In a food printer, a syringe stands in a sleeve that rests on two pins near its foot. Paste pressure tips the sleeve forwards; this part has to hold it upright, yet let go when a user pulls it by hand.

Datum: the syringe's axis, y to the rear, and the middle of a steel strip on the sleeve's back, z upwards.

- Strip: 10 mm wide, 36 mm high, 1.5 mm thick, magnetic stainless steel; its rear face is at y = 19.
- Pins: y = 5, 81 mm below the datum. The plunger presses down on the axis with up to 500 N.
- Two side plates, 38 mm apart inside, have countersunk M3 holes at y = 30.5, z = ±16.
- An 8 mm screw turns at y = 42.5; other drive parts begin 21 mm above and 27.5 mm below the datum.
- Wiped daily. Quantity: 240 a year, two a printer.

The plunger presses 5 mm ahead of the pins: 500 N x 5 mm / 81 mm = 31 N to hold at the strip. Magnets do that without a latch to clean or forget. Three discs of 10 x 5 mm should give about 45 N, to be tested, which a hand still overcomes.

They sit in a column at 11 mm pitch, 32 mm in all, so the 36 mm strip covers them. Their seats are 10.1 mm wide and 5 mm deep: the faces lie flush with the bar at y = 19 and touch the steel, since any air gap would cost much of the pull. The magnets are glued in: they are 0.1 mm narrower than their seats, and would otherwise leave with the strip when the sleeve is pulled out.

The rest is a block 38 mm long, 15 mm deep and 40 mm high that also ties the side plates together. It ends 4.5 mm short of the turning screw. M3 threads in both ends lie 11.5 mm behind the front, clear of the magnets.

6061 flat bar, sawn, milled and drilled, is enough; being non-magnetic, it doesn't draw the field away from the strip. The ends are milled to 38 mm, since they space the side plates, and the seats are milled flat, since a drill would leave a cone under the magnets.

The model, in build123d:

```python
"""Catch bar. Its three magnets hold the sleeve upright with about 45 N.

The origin is on the axis of the turning screw, 42.5 behind the syringe's axis and 55 below the middle of the steel strip.
"""

from collections import namedtuple
from build123d import *

BACK = (0, 1, 0)
SIDES = (-1, 1)
CUT = Mode.SUBTRACT
PITCH = {2.5: 0.45, 3: 0.5, 4: 0.7, 5: 0.8, 6: 1, 8: 1.25}
MAGNET_SEAT = 10.1
TOWER_W = 44
SIDE_T = 3
INSIDE = TOWER_W / 2 - SIDE_T
SYRINGE_Y = -42.5
CATCH_BAR, CATCH_Z, CATCH_MAGNET_T, CATCH_PITCH, KEEPER, KEEPER_SUNK = (15, 40), 55, 5, 11, (10, 36, 1.5), 1
SLEEVE_D = 37
Bore = namedtuple("Bore", "at along d depth blind tap thread sink counter reamed", defaults=(False, 0, 0, 0, (0, 0), False))


def plain(d, spots, along, depth, blind=False, reamed=False):
    return [Bore(tuple(at), along, d, depth, blind, reamed=reamed) for at in spots]


def tapped(m, spots, along, thread, blind=False):
    """Tapped holes; a blind one is drilled three pitches deeper than its thread."""
    return [Bore(tuple(at), along, round(m - PITCH[m], 2), thread + blind * 3 * PITCH[m], blind, m, thread) for at in spots]


def facing(at, along):
    """The place of a screw or hole at a point, pointing along a direction."""
    return Plane(Vector(at), z_dir=-Vector(along)).location


def drill(holes):
    """Cuts holes from the part that is being built."""
    hang = (Align.CENTER, Align.CENTER, Align.MAX)
    for kind in dict.fromkeys(h[2:] for h in holes):
        alike = [h for h in holes if h[2:] == kind]
        h, past = alike[0], 0 if alike[0].blind else 0.01
        with Locations(*[facing(k.at, k.along) for k in alike]):
            disc(h.d, past, -h.depth - past, mode=CUT)
            if h.tap:
                disc(h.tap, past, -h.thread - past, mode=CUT)
            if h.sink:
                Cone(h.d / 2, h.sink / 2, (h.sink - h.d) / 2, align=hang, mode=CUT)
            if h.counter[1]:
                Cylinder(h.counter[0] / 2, h.counter[1], align=hang, mode=CUT)


def block(x0, x1, y0, y1, z0, z1, mode=Mode.ADD):
    with Locations(((x0 + x1) / 2, (y0 + y1) / 2, (z0 + z1) / 2)):
        Box(abs(x1 - x0), abs(y1 - y0), abs(z1 - z0), mode=mode)


def disc(d, z0, z1, at=(0, 0), mode=Mode.ADD):
    with Locations((*at, (z0 + z1) / 2)):
        Cylinder(d / 2, abs(z1 - z0), mode=mode)


CATCH_Y = SYRINGE_Y + SLEEVE_D / 2 - KEEPER_SUNK + KEEPER[2]
CATCH_SPOTS = [(CATCH_Y + CATCH_BAR[0] - 3.5, CATCH_Z + side * (CATCH_BAR[1] / 2 - 4)) for side in SIDES]


def flank_holes(spots, thread=6.5, blind=True):
    """Threads in both flanks of a piece that lies between the side plates."""
    return [h for side in SIDES for h in tapped(3, [(side * INSIDE, *p) for p in spots], (-side, 0, 0), thread, blind)]


CATCH_SEATS = plain(MAGNET_SEAT, [(0, CATCH_Y, CATCH_Z + k * CATCH_PITCH) for k in (-1, 0, 1)], BACK, CATCH_MAGNET_T, blind=True)
CATCH_THREADS = flank_holes(CATCH_SPOTS)

with BuildPart() as bar:
    block(-INSIDE, INSIDE, CATCH_Y, CATCH_Y + CATCH_BAR[0], CATCH_Z - CATCH_BAR[1] / 2, CATCH_Z + CATCH_BAR[1] / 2)
    drill(CATCH_SEATS + CATCH_THREADS)

result = bar.part
```
